This part closes the front of an 80 mm servo motor and carries the whole motor on the machine. Measured from the mounting face, rearward positive: the machine takes a 70 h7 pilot, 3 mm high, and four M6 cap screws on a 90 mm circle, with 10 mm heads behind the flange. A 20 x 32 x 5 shaft seal lies from -3 to 2. A 20 x 47 x 14 bearing lies from 4.5 to 18.5, with a 1.75 mm bore circlip behind it. In front of it, from 3.3 to 4.5, a circlip on the shaft reaches 13.3 mm from the axis; it is set with pliers through the empty seal seat. The housing starts at 19.5 with a 75 H6 bore, which narrows to 73.6 mm at 25. Four M4 cap screws join it, 22 mm aside and 35.5 mm out on each side; their heads must clear the machine's plate. A winding insulator, 68 mm across, reaches forward to 24, and its three posts to 19.5. The bearing brings 525 N radially and 240 N axially; peak torque is 4.8 N m. The joint must keep out splashes. Yearly need: 10,000.

Pilot, seal seat, bearing seat and housing spigot must share one axis, so one piece carries all four. At 10,000 a year it is die-cast in A380 with 1° of outside draft, and the fits are turned.

The flange is 8 mm thick. Behind it the body is a cross with hollow corners, which leaves about 0.3 mm beside the M6 heads. The bearing boss is 54 mm across: 3.5 mm of wall, and 2.25 mm at the circlip groove. Eight 3 mm ribs tie it to the outer wall. A 41 mm relief in the shoulder lets only the bearing's outer ring touch.

The spigot is 74.96 mm across and 5 mm long. Its groove leaves 1.15 mm for a 1.5 mm O-ring, a squeeze of 23%. It is hollow, 69 mm at the mouth, so the insulator and its posts fit inside. Notches 4.5 mm deep sink the 4 mm M4 heads below the mounting face.

The part in FreeCAD (millimetres):

```python
"""Front shield."""

import math
import FreeCAD as App
import Part
from FreeCAD import Vector

FRAME = 80
HALF = FRAME / 2
FRONT_L = 19.5
SIDE_W, SIDE_R, CORNER_FLAT = 53, 4.5, 3  # flat sides of the shields, and the hollow corners between them, which clear M6 cap screws
TIE_ASIDE, TIE_OUT, TIE_HOLE = 22, 35.5, 4.5
DRAFT, CORE_DRAFT, STOCK = 1, 2, 0.5  # die castings: outside, on cores, and on faces that are machined
LEAD, ROOT_R, BLEND_R = 0.5, 0.6, 0.5  # lead-in chamfers, fillets at the roots of ribs and bosses, and blends on cast edges
CORE_D = 4.5  # pockets that lighten the corner bosses
PLAY = 0.04  # on the diameter of each spigot, the middle of f6
GLAND_W = 2
GLAND_DEPTH = 1.15
SPIGOT_L = 5
SPIGOT_BORE = 69
FLANGE_T, FLANGE_R, EDGE_R = 8, 6, 0.8
FRONT_PARTING = FLANGE_T - 1
PILOT_D, PILOT_H = 70, 3
MOUNT_PCD, MOUNT_HOLE = 90, 6.6
FRONT_NOTCH_W, FRONT_NOTCH_DEPTH = 8, 4.5
FRONT_BEARING = (20, 47, 14)
SEAL = (20, 32, 5)
FRONT_BEARING_AT = 4.5
FRONT_BEARING_END = FRONT_BEARING_AT + FRONT_BEARING[2]
SEAL_END = SEAL[2] - PILOT_H
SEAL_LAND_D, RELIEF_D, RELIEF_DEPTH = 29.5, 41, 0.7
BORE_CLIP_D = 49.5
BORE_CLIP_T = 1.75
CLIP_PLAY = 0.1
FRONT_BOSS_D, FRONT_BOSS_END, FRONT_FLOOR = 54, 23, 4
RIB_T = 3
BORE_D = 75


def polar(radius, angle):
    return radius * math.cos(math.radians(angle)), radius * math.sin(math.radians(angle))


def turned(point, angle):
    (x, y), c, s = point, math.cos(math.radians(angle)), math.sin(math.radians(angle))
    return x * c - y * s, x * s + y * c


def lean(depth, angle=CORE_DRAFT):
    return depth * math.tan(math.radians(angle))


TIE_SCREWS = [turned((-TIE_ASIDE, TIE_OUT), a) for a in (0, 90, 180, 270)]
FREE_BOSSES = [turned((TIE_ASIDE, TIE_OUT), a) for a in (0, 90, 180, 270)]
MOUNT_HOLES = [polar(MOUNT_PCD / 2, a) for a in (45, 135, 225, 315)]


def shape(points, place):
    """A closed wire through points; a third number rounds that corner."""
    corners = [place(*p[:2]) for p in points]
    stops = []
    for i, p in enumerate(points):
        corner = corners[i]
        if len(p) > 2:
            u = (corners[i - 1] - corner).normalize()
            v = (corners[(i + 1) % len(corners)] - corner).normalize()
            half = u.getAngle(v) / 2
            reach = p[2] / math.tan(half)
            middle = (u + v).normalize() * (p[2] / math.sin(half) - p[2])
            stops.append((corner + u * reach, corner + middle, corner + v * reach))
        else:
            stops.append((corner,))
    edges = []
    for i, stop in enumerate(stops):
        start = stops[i - 1][-1]
        if (stop[0] - start).Length > 1e-6:
            edges.append(Part.makeLine(start, stop[0]))
        if len(stop) > 1:
            edges.append(Part.Arc(*stop).toShape())
    return Part.Wire(edges)


def revolved(points):
    """A half section through (radius, z) points, revolved about Z."""
    face = Part.Face(shape(points, lambda r, z: Vector(r, 0, z)))
    solid = face.revolve(Vector(0, 0, 0), Vector(0, 0, 1), 360)
    if solid.Volume < 0:
        solid.reverse()
    return solid


def inset(points, d):
    """A counterclockwise outline, drawn in by d."""
    moved = []
    for i, p in enumerate(points):
        before, after = points[i - 1], points[(i + 1) % len(points)]
        u = Vector(p[0] - before[0], p[1] - before[1], 0).normalize()
        v = Vector(after[0] - p[0], after[1] - p[1], 0).normalize()
        k = d / (1 + u.dot(v))
        moved.append((p[0] - k * (u.y + v.y), p[1] + k * (u.x + v.x), *[r - d for r in p[2:]]))
    return moved


def tapered(points, z, height, angle=DRAFT):
    """A solid that stands on an outline at z and narrows towards its other end."""
    base = shape(points, lambda x, y: Vector(x, y, z))
    end = shape(inset(points, lean(abs(height), angle)), lambda x, y: Vector(x, y, z + height))
    return Part.makeLoft([base, end], True, True)


def quarters(points):
    return [(*turned(p[:2], a), *p[2:]) for a in (0, 90, 180, 270) for p in points]


def rounded_square(width):
    return quarters([(width / 2, width / 2, FLANGE_R)])


def spigot(diameter, z):
    """Outline of a spigot with its O-ring groove, from its root at z to its tip."""
    r, root = (diameter - PLAY) / 2, diameter / 2 - GLAND_DEPTH
    a, b = (SPIGOT_L - GLAND_W) / 2, (SPIGOT_L + GLAND_W) / 2
    steps = [(r, 0), (r, a), (root, a), (root, b), (r, b), (r, SPIGOT_L - LEAD), (r - LEAD, SPIGOT_L)]
    return [(x, z + h) for x, h in steps]


def shield_outline():
    w = SIDE_W / 2
    return quarters([(HALF, -w, SIDE_R), (HALF, w, SIDE_R), (w + CORNER_FLAT, w), (w, w + CORNER_FLAT)])


def front_body():
    """The shield behind its flange, with a fillet at its root in the hollow corners."""
    plate = Part.makeCylinder(FRAME, FLANGE_T - FRONT_PARTING, Vector(0, 0, FRONT_PARTING))
    body = tapered(shield_outline(), FRONT_PARTING, FRONT_L + STOCK - FRONT_PARTING)
    root = plate.fuse(body).removeSplitter()
    edges = [e for e in root.Edges if abs(e.CenterOfMass.z - FLANGE_T) < 1e-4 and e.Length < FRAME]
    root = root.makeFillet(BLEND_R, edges)
    root = root.common(tapered(rounded_square(FRAME - 2.5 * EDGE_R), FRONT_PARTING, FLANGE_T))
    return root.fuse(body).removeSplitter()


def front_casting():
    """The front shield as it leaves the die."""
    nose, tip, seat = -PILOT_H - STOCK, FRONT_L + SPIGOT_L + STOCK, FRONT_BEARING[1] / 2 - 0.3
    pilot, outer, seal, land = PILOT_D / 2 + STOCK, BORE_D / 2 + STOCK, SEAL[1] / 2 - STOCK, SEAL_LAND_D / 2
    wall, boss, floor, relief = SPIGOT_BORE / 2, FRONT_BOSS_D / 2, FRONT_BEARING_AT + STOCK, FRONT_BEARING_AT - RELIEF_DEPTH

    flange = tapered(rounded_square(FRAME), FRONT_PARTING, FLANGE_T - FRONT_PARTING)
    flange = flange.makeFillet(EDGE_R, [e for e in flange.Edges if abs(e.CenterOfMass.z - FLANGE_T) < 1e-4])
    casting = flange.fuse(tapered(rounded_square(FRAME), FRONT_PARTING, -FRONT_PARTING - STOCK)).removeSplitter()
    casting = casting.fuse(front_body()).removeSplitter()
    casting = casting.fuse(revolved([
        (0, nose), (pilot, nose), (pilot + 0.15, -STOCK, ROOT_R), (outer + 1, -STOCK),
        (outer + 1, FRONT_L + STOCK), (outer + 0.2, FRONT_L + STOCK, ROOT_R), (outer, tip), (0, tip),
    ])).removeSplitter()

    # Seal seat, bearing seat and the pocket round the bearing boss
    casting = casting.cut(revolved([
        (0, nose), (seal, nose), (seal - 0.3, SEAL_END - STOCK, 0.3), (land - 0.1, SEAL_END - STOCK),
        (land, relief), (RELIEF_D / 2, relief), (RELIEF_D / 2 + 0.1, floor), (seat - lean(FRONT_BOSS_END - floor), floor, 0.6), (seat, FRONT_BOSS_END), (boss, FRONT_BOSS_END),
        (boss + lean(FRONT_BOSS_END - FRONT_FLOOR), FRONT_FLOOR, 1.5), (wall - lean(tip - FRONT_FLOOR), FRONT_FLOOR, 1.5), (wall, tip), (0, tip),
    ]))
    casting = casting.cut(revolved([(19, nose), (32, nose), (31, -1, 1), (20, -1, 1)]))  # relief in the pilot's face
    casting = casting.removeSplitter()

    # ribs
    rib_h = 13
    rib_top = FRONT_FLOOR - 1 + rib_h
    draft = lean(rib_h)
    rib = Part.makeWedge(
        boss - 1, 0, -RIB_T / 2, -RIB_T / 2 + draft, boss - 1 + draft,
        wall + 1, rib_h, RIB_T / 2, RIB_T / 2 - draft, wall + 1 - draft,
    )
    rib.rotate(Vector(0, 0, 0), Vector(1, 0, 0), 90)
    rib.translate(Vector(0, 0, FRONT_FLOOR - 1))
    ribs = [rib.rotated(Vector(0, 0, 0), Vector(0, 0, 1), 45 * i) for i in range(8)]
    casting = casting.fuse(ribs).removeSplitter()
    roots = []
    for e in casting.Edges:
        c = e.CenterOfMass
        in_pocket = boss - 0.1 < math.hypot(c.x, c.y) < wall + 0.1 and FRONT_FLOOR - 0.01 < c.z < rib_top + 0.01
        along_top = c.z > rib_top - 0.01 and e.Length > RIB_T
        if in_pocket and e.Length < rib_h - 1 and not along_top:
            roots.append(e)
    casting = casting.makeFillet(ROOT_R, roots)

    # notches for the tie screws' heads
    r = (FRONT_NOTCH_W + 0.3) / 2
    notch = [
        (-TIE_ASIDE - r, TIE_OUT - r, r), (-TIE_ASIDE + r, TIE_OUT - r, r),
        (-TIE_ASIDE + r, TIE_OUT + 8), (-TIE_ASIDE - r, TIE_OUT + 8),
    ]
    for a in (0, 90, 180, 270):
        points = [(*turned(p[:2], a), *p[2:]) for p in notch]
        casting = casting.cut(tapered(points, -STOCK, FRONT_NOTCH_DEPTH + STOCK, CORE_DRAFT))
    for spots, d, depth in ((FREE_BOSSES, CORE_D, 14), (TIE_SCREWS, TIE_HOLE - STOCK, 12)):
        for x, y in spots:
            casting = casting.cut(Part.makeCone(d / 2 - lean(depth), d / 2, depth, Vector(x, y, FRONT_L + STOCK - depth)))
    return casting.removeSplitter()


FRONT_NOSE = [(PILOT_D / 2 - LEAD, -PILOT_H), (PILOT_D / 2, LEAD - PILOT_H), (PILOT_D / 2, 0)]
FRONT_SEAL_SEAT = [(SEAL[1] / 2 + LEAD, -PILOT_H), (SEAL[1] / 2, LEAD - PILOT_H), (SEAL[1] / 2, SEAL_END), (SEAL_LAND_D / 2 - 1, SEAL_END)]
FRONT_SEAT = [
    (FRONT_BEARING[1] / 2 + LEAD, FRONT_BOSS_END), (FRONT_BEARING[1] / 2, FRONT_BOSS_END - LEAD), (FRONT_BEARING[1] / 2, FRONT_BEARING_AT),
    (RELIEF_D / 2 - 1, FRONT_BEARING_AT),
]

tip = FRONT_L + SPIGOT_L
p = front_casting()
p = p.cut(revolved([(0, -PILOT_H), *FRONT_NOSE, (FRAME, 0), (FRAME, -10), (0, -10)]))
p = p.cut(revolved([(FRAME, FRONT_L), *spigot(BORE_D, FRONT_L), (0, tip), (0, tip + 5), (FRAME, tip + 5)]))
p = p.cut(revolved([(0, -PILOT_H), *FRONT_SEAL_SEAT, (FRONT_SEAL_SEAT[-1][0], FRONT_BEARING_AT), *FRONT_SEAT[::-1], (0, FRONT_BOSS_END)]))
p = p.cut(Part.makeCylinder(BORE_CLIP_D / 2, BORE_CLIP_T + CLIP_PLAY, Vector(0, 0, FRONT_BEARING_END)))
for x, y in MOUNT_HOLES:
    p = p.cut(Part.makeCylinder(MOUNT_HOLE / 2, FRAME, Vector(x, y, -HALF)))
for x, y in TIE_SCREWS:
    p = p.cut(Part.makeCylinder(TIE_HOLE / 2, FRAME, Vector(x, y, -HALF)))

result = p.removeSplitter()
Part.show(result)
```
